This cover closes the servo hatch in the underside of a drone's left outer wing, flush with a 1 mm skin, and its two M2 x 6 screws must also clamp the servo's 1.5 mm lugs to a 3 mm tapped tray above them. Measured from the servo's output axis, the hatch is 47 x 44 mm with 4 mm corners, centred 8 mm aft and 12 mm outboard; the screws stand 11 mm ahead and 27 mm aft, both 14 mm outboard. The lugs' undersides are 0.75 mm below the axis and the wing's surface about 8.9 mm below it at the front screw and 7.6 mm at the rear one. A 2.5 mm thick arm, 4.5 mm inboard, swings 31° each way out through the cover, with up to 55 N on it; it tapers from 6.8 mm wide at the axis to 4.4 mm at its pin, 16 mm out. It sees rain and sun, and 150 are built a year.

The cover has to follow a curved wing surface and reach up to the lugs at two different depths. Sintering it in PA12 gives both in one piece, with no tool for 150 a year.

The plate is 1 mm thick, like the skin, and shaped to the wing's underside. At 46.4 x 43.4 mm it has 0.3 mm of play all round. Two 6.5 mm posts rise to the lugs and pass the clamping force straight up, so the thin plate isn't bent. The screw heads sit inside the posts, 2 mm below the lugs. That leaves the 6 mm screws enough length for lug and tray, and keeps the heads out of the airflow.

A slot 22 mm long and 6 mm wide lets the arm through. At the plate's depth the arm sweeps roughly 8.5 mm each way, so 11 mm is enough.

The part in build123d (millimetres):

```python
"""Left aileron servo cover.
The origin lies in the chord plane at the root of the wing panel; x runs aft, y to the right wing, z up.
The servo's output is at (41.06, -325, 3). The cover is built for the right wing and mirrored at the end."""

import math
from collections import namedtuple
from functools import cache
from build123d import *

LEFT, RIGHT = -1, 1
LOWER, UPPER = -1, 1
CENTRE_HALF = 525
TIP_LONG = 1105
CHORD, NOSE_X, TIP_CHORD = 238, -82, 222
TRAIL_X = NOSE_X + CHORD
HINGE_AT = 0.73  # of the chord
AILERON_X = TRAIL_X - (1 - HINGE_AT) * TIP_CHORD
AILERON_END, TIP_RAKE = 985, 15
WING_FOIL = {UPPER: (0.19, 0.27, 0.2), LOWER: (0.1, 0.07, 0.06)}  # class-shape weights, 12% thick
EDGE = 0.6  # half the trailing edge
WING_SKIN = 1.0
RIB_FACE = 7
SPAR_T = 2  # plate spars of the tips and the tail
REAR_WEB_X = 108
SOCKET_W = 15
STRIP_Y = 300
HARD_RIB = 16
SERVO_AHEAD = 55
SERVO_IN = 17
SERVO_LUGS, SERVO_LUG_Y, SERVO_LUG_Z = (-11, 27), 14, 0.75
LINK_Y = -4.5
HATCH = (8, 12, 47, 44)  # x, y, length, width
TAIL_FOIL = {UPPER: (0.15, 0.14, 0.13), LOWER: (0.15, 0.14, 0.13)}
TAIL_SKIN, TAIL_SPAR_X = 0.8, -77
STAB_HALF = 350
STAB_CHORD = 150
ELEVATOR_HALF = 290
STAB_BLOCK = 20
FIN_HIGH = 440
FIN_CHORD = 220
FIN_THICK = 0.8
RUDDER_END = 385
FIN_FOOT = 20
CUT, KEEP = Mode.SUBTRACT, Mode.INTERSECT
ON = (Align.CENTER, Align.CENTER, Align.MIN)
X, Y, Z = Vector(1, 0, 0), Vector(0, 1, 0), Vector(0, 0, 1)


def aim(at, way):
    """A place at a point, with its z along a direction."""
    way = Vector(way)
    return Plane(at, x_dir=Y if abs(way.normalized().X) > 0.9 else X - way.normalized() * way.normalized().X, z_dir=way).location


def block(x, y, z, mode=Mode.ADD):
    with Locations(tuple((a + b) / 2 for a, b in (x, y, z))):
        Box(*(abs(b - a) for a, b in (x, y, z)), mode=mode)


def peg(at, way, d, length, mode=Mode.ADD):
    with Locations(aim(at, way)):
        Cylinder(d / 2, length, align=ON, mode=mode)


def about(middle, size):
    return middle - size / 2, middle + size / 2


def rounded_chord(chord, y, length, powers):
    return chord * (1 - (abs(y) / (length + 1)) ** powers[0]) ** powers[1]


def centre_station(y):
    """Leading edge, trailing edge, and the chord that sets the thickness."""
    return NOSE_X, TRAIL_X, CHORD


def hinged_station(hinge, chord, depth):
    return hinge - HINGE_AT * chord, hinge + (1 - HINGE_AT) * chord, depth


def tip_station(y):
    chord, last = (rounded_chord(TIP_CHORD, v, TIP_LONG, (1.8, 0.48)) for v in (y, AILERON_END))
    return hinged_station(AILERON_X + TIP_RAKE * (y / TIP_LONG) ** 30, chord, CHORD + (last - CHORD) * y / AILERON_END if y < AILERON_END else chord)


def stab_station(y):
    chord, last = (rounded_chord(STAB_CHORD, v, STAB_HALF, (5, 0.5)) for v in (y, ELEVATOR_HALF))
    return hinged_station(0, chord, STAB_CHORD * (1 - (1 - min(chord / last, 1)) ** 1.5))


def fin_station(y):
    chord, last = (rounded_chord(FIN_CHORD, v, FIN_HIGH, (2.2, 0.45)) for v in (y, RUDDER_END))
    return hinged_station(0, chord, FIN_THICK * (FIN_CHORD + (last - FIN_CHORD) * y / RUDDER_END if y < RUDDER_END else chord))


def toward_tip(root, tip, count):
    """Loft stations, closer together at the rounded end."""
    return tuple(root + (tip - root) * math.sin(math.pi / 2 * k / count) for k in range(count)) + (tip,)


Panel = namedtuple("Panel", "name station skin ys shut spar web hinge flap servo")
STAB_YS = toward_tip(0, STAB_HALF, 12)
CENTRE = Panel("centre", centre_station, WING_SKIN, (RIB_FACE - CENTRE_HALF, CENTRE_HALF - RIB_FACE), (), None, REAR_WEB_X, None, None, None)
TIP = Panel("tip", tip_station, WING_SKIN, toward_tip(RIB_FACE, TIP_LONG, 20), (-1,), (SOCKET_W / 2, SOCKET_W / 2 + SPAR_T), AILERON_X - 5, AILERON_X, (RIB_FACE, AILERON_END), (STRIP_Y + HARD_RIB / 2 + SERVO_IN, 3))
STAB = Panel("stab", stab_station, TAIL_SKIN, tuple(-y for y in STAB_YS[:0:-1]) + STAB_YS, (0, -1), (TAIL_SPAR_X, TAIL_SPAR_X + SPAR_T), -5, 0, (-ELEVATOR_HALF, ELEVATOR_HALF), (STAB_BLOCK / 2 + SERVO_IN, 0))
FIN = Panel("fin", fin_station, TAIL_SKIN, toward_tip(0, FIN_HIGH, 14), (-1,), (TAIL_SPAR_X, TAIL_SPAR_X + SPAR_T), -5, 0, (0, RUDDER_END), (FIN_FOOT + SERVO_IN, 0))
FOIL_STEPS = tuple((1 - math.cos(math.pi * k / 16)) / 2 for k in range(17))


def foil_point(panel, y, face, s, inset=0):
    """x, z on the upper or lower face at a fraction s of the chord, inset along its normal."""
    nose, tail, depth = panel.station(y)
    a, b, c = (TAIL_FOIL if panel.skin == TAIL_SKIN else WING_FOIL)[face]
    high = lambda u: depth * math.sqrt(u) * (1 - u) * (a * (1 - u) ** 2 + 2 * b * u * (1 - u) + c * u * u) + EDGE * u
    before, after = max(s - 0.012, 0), s + 0.012
    slope = math.atan2(high(after) - high(before), (after - before) * (tail - nose))
    return nose + s * (tail - nose) + inset * math.sin(slope), face * (high(s) - inset * math.cos(slope))


def level(panel, y, face, x, inset=0):
    """Height of that face, or of a surface inset from it, at x."""
    low, high = 0, 1
    for _ in range(30):
        s = (low + high) / 2
        low, high = (s, high) if foil_point(panel, y, face, s, inset)[0] < x else (low, s)
    return foil_point(panel, y, face, s, inset)[1]


def foil_edge(panel, y, face, inset=0, at=None):
    points = [foil_point(panel, y, face, s, inset) for s in FOIL_STEPS]
    return Edge.make_spline([Vector(x, y if at is None else at, z) for x, z in points], parameters=list(range(len(points))))


@cache
def half_body(panel, face, inset=0, past=0):
    """The body between one face and the chord plane. With past it is carried on beyond that plane and the open ends."""
    ys, wires = list(panel.ys), []
    for end, way in ((0, -1), (-1, 1)):
        ys[end] += way * (-inset if end in panel.shut else past)
    for y in ys:
        blunt = inset * (y / STAB_HALF) ** 11 * (panel is STAB)  # its tips are steep, so the wall there lies along y
        edge = foil_edge(panel, max(y, 0) if panel is FIN else y + blunt, face, inset, y)
        nose, tail = edge @ 0, edge @ 1
        back = [(tail.X + 0.3, y, -3 * face), (nose.X - 0.2, y, -3 * face)] if past else [(tail.X + 0.05, y, 0)]
        wires.append(Wire([edge, *Wire.make_polygon([tail, *back, nose], close=False).edges()]))
    if panel is CENTRE:
        return Solid.extrude(Face(wires[0]), Y * (ys[1] - ys[0]))
    return Solid.make_loft(wires, ruled=len(wires) == 2)


@cache
def hinge_line(panel):
    return [Vector(panel.hinge, y, level(panel, y, UPPER, panel.hinge)) for y in panel.flap]


@cache
def bay_place(panel):
    """A servo's frame: the origin on its output, y parallel to the hinge."""
    a, b = hinge_line(panel)
    return Plane((panel.hinge - SERVO_AHEAD, *panel.servo), x_dir=X, z_dir=X.cross(b - a)).location


@cache
def servo_cover(panel):
    """Flush in the lower skin; its two screws also clamp the servo to its tray."""
    bay = bay_place(panel)
    with BuildPart() as cover:
        with BuildSketch():
            with Locations((panel.hinge - SERVO_AHEAD + HATCH[0], panel.servo[0] + HATCH[1])):
                RectangleRounded(HATCH[2] - 0.6, HATCH[3] - 0.6, 4)
        extrude(amount=-15)
        add(half_body(panel, LOWER, 1, 1), mode=CUT)
        with Locations(bay):
            for x in SERVO_LUGS:
                peg((x, SERVO_LUG_Y, -SERVO_LUG_Z), -Z, 6.5, 12)
        add(half_body(panel, LOWER, 0, 1), mode=KEEP)
        with Locations(bay):
            for x in SERVO_LUGS:
                peg((x, SERVO_LUG_Y, 0), -Z, 2.4, 15, CUT)
                peg((x, SERVO_LUG_Y, -SERVO_LUG_Z - 2), -Z, 4.6, 15, CUT)
            block((-11, 11), about(LINK_Y, 6), (-15, 0), CUT)  # for the arm
    return cover.part


part = servo_cover(TIP)
side = LEFT

result = part if side == RIGHT else mirror(part, Plane.XZ)
```
